- An electronics rack hangs behind a hull's front cap on four M5 threaded rods. This piece sets the distance from the cap to the first bulkhead.
- From the cap's inner face to the bulkhead's front face: 63 mm.
- The rods lie 81.9 mm from the hull's axis. The cap has a round skirt of 176 mm inside diameter about them.
- The rod's hole in the bulkhead is 5.5 mm.
- Load: with the cap face down on the bench, the rack's 9 kg (an estimate) stands on four of these, 22 N each. The rod's nut adds its clamping force.
- Dry air inside the hull.
- Eight a year.

This is a strut in pure compression that has to slip over a threaded rod, so a piece of aluminium tube sawn to 63 mm does it.

- The 6 mm bore clears the M5 thread by 0.5 mm a side.
- The outside is 8 mm. The skirt is 88 − 81.9 = 6.1 mm from the rod's axis, so 2.1 mm stays free.
- The ring's area is π/4 × (8² − 6²) = 22 mm². The rack's weight puts 1 MPa on it, which leaves nearly all its strength for the nut's clamping.
- At 8 mm it also spans the bulkhead's 5.5 mm hole and bears on the plate around it.
- The length matters most: all four must be sawn to the same stop, or the bulkhead stands askew.

CAD program (CadQuery, mm):

```python
"""Short spacer."""

import cadquery as cq

HULL_Y = 10
CAP_FLOOR = 5
BULKHEAD_Y = (78, 570)
SPACER_D = 8
SPACER_BORE = 6

SHORT_SPACER_L = BULKHEAD_Y[0] - HULL_Y - CAP_FLOOR

bore = SPACER_BORE
outside = SPACER_D
length = SHORT_SPACER_L

result = cq.Workplane("XY").circle(outside / 2).circle(bore / 2).extrude(length)
```
